- Datum: the plug's inner face, outward positive.
- Job: closes the oil-filled tube of a solenoid, guides a hand-operated plunger and carries the nut that holds the coil.
- Tube: bore 23 up to 5.3, opening to 24 at 7.2, straight to 8.2. From there a lip 4 long and 3 thick can be rolled inward to 20.4 mm.
- Seal to the tube: O-ring 19 x 2.
- Plunger: 5.95 mm shank with its own seal, inner head 10 mm across and 2 thick. The head must not stand out toward the armature, whose back is 4 mm inside the datum.
- Nut: M30 x 1.5, its thread from 11.7 to 21.2, tightened to 4 N m.
- The plug must not attract the armature.
- Oil at 210 bar, 8.7 kN outward.
- Needed: 40,000 a year.

A magnetic plug would pull the armature backward, so this one is turned from 304 stainless.

The spigot is 22.96 mm. Its groove, 19.8 across and 2.7 wide, squeezes the O-ring by 20% in the 23 mm bore. Behind the seal a cone fills the tube's lead-in and ends in a crest of 23.96, which backs the lip while it is rolled. The crest's edge has R0.8, so the lip bends round a radius. The groove after it, 20.4 across and 4 wide, takes the lip and carries the 8.7 kN.

The M30 thread starts where the groove ends and runs to 20.7, inside the nut's length. A 6 mm bore guides the plunger, and a recess of 10.5 x 2 takes its head flush. The bore's inner edge is opened to 7 mm so that the plunger's seal enters without damage.

CAD program (CadQuery, mm):

```python
"""End plug."""

import math
import cadquery as cq

TUBE_D, TUBE_BORE, CHAMFER = 31, 23, 0.5
THREAD_LEAD = 1.2
SPIGOT_L = 12.2
SLIP = 0.04
PLUG_L, NUT_THREAD, PLUG_GROOVE_D, PLUG_GROOVE_W, PLUG_SEAL_Z = 20.7, 30, 19.8, 2.7, 3
CRIMP_D = 20.4
CRIMP_W = 4
CREST_L, CREST_R = 1, 0.8  # the plug's crest, which the lip is rolled round
MOUTH_D = 24
MOUTH_ANGLE = 15
MOUTH_L = (MOUTH_D - TUBE_BORE) / 2 / math.tan(math.radians(MOUTH_ANGLE))
PLUNGER_BORE = 6
HEAD_SEAT_D = 10.5
HEAD_T = 2


def slope(degrees):
    return math.tan(math.radians(degrees))


def turned(*steps):
    """A round solid about z, through its (diameter, z) corners."""
    return (
        cq.Workplane("XZ")
        .polyline([(d / 2, z) for d, z in steps])
        .close()
        .revolve(360, (0, 0), (0, 1))
    )


spigot, crest, knee = TUBE_BORE - SLIP, MOUTH_D - SLIP, SPIGOT_L - CRIMP_W
plug = turned(
    (HEAD_SEAT_D, 0), (spigot - 2 * CHAMFER, 0), (spigot, CHAMFER),
    (spigot, knee - CREST_L - MOUTH_L), (crest, knee - CREST_L), (crest, knee),  # fills the sleeve's lead-in and backs its lip
    (CRIMP_D, knee), (CRIMP_D, SPIGOT_L), (NUT_THREAD, SPIGOT_L),
    (NUT_THREAD, PLUG_L - THREAD_LEAD), (NUT_THREAD - 2 * THREAD_LEAD, PLUG_L), (PLUNGER_BORE, PLUG_L),
    (PLUNGER_BORE, HEAD_T + CHAMFER / slope(30)), (PLUNGER_BORE + 2 * CHAMFER, HEAD_T), (HEAD_SEAT_D, HEAD_T),
)

# seal groove
groove = (
    cq.Workplane("XY", origin=(0, 0, PLUG_SEAL_Z - PLUG_GROOVE_W / 2))
    .circle(TUBE_D / 2)
    .circle(PLUG_GROOVE_D / 2)
    .extrude(PLUG_GROOVE_W)
)
plug = plug.cut(groove)

result = (
    plug.edges("%CIRCLE")
    .filter(lambda e: abs(e.Center().z - knee) < 0.01 and abs(e.radius() - crest / 2) < 0.01)
    .fillet(CREST_R)
)
```
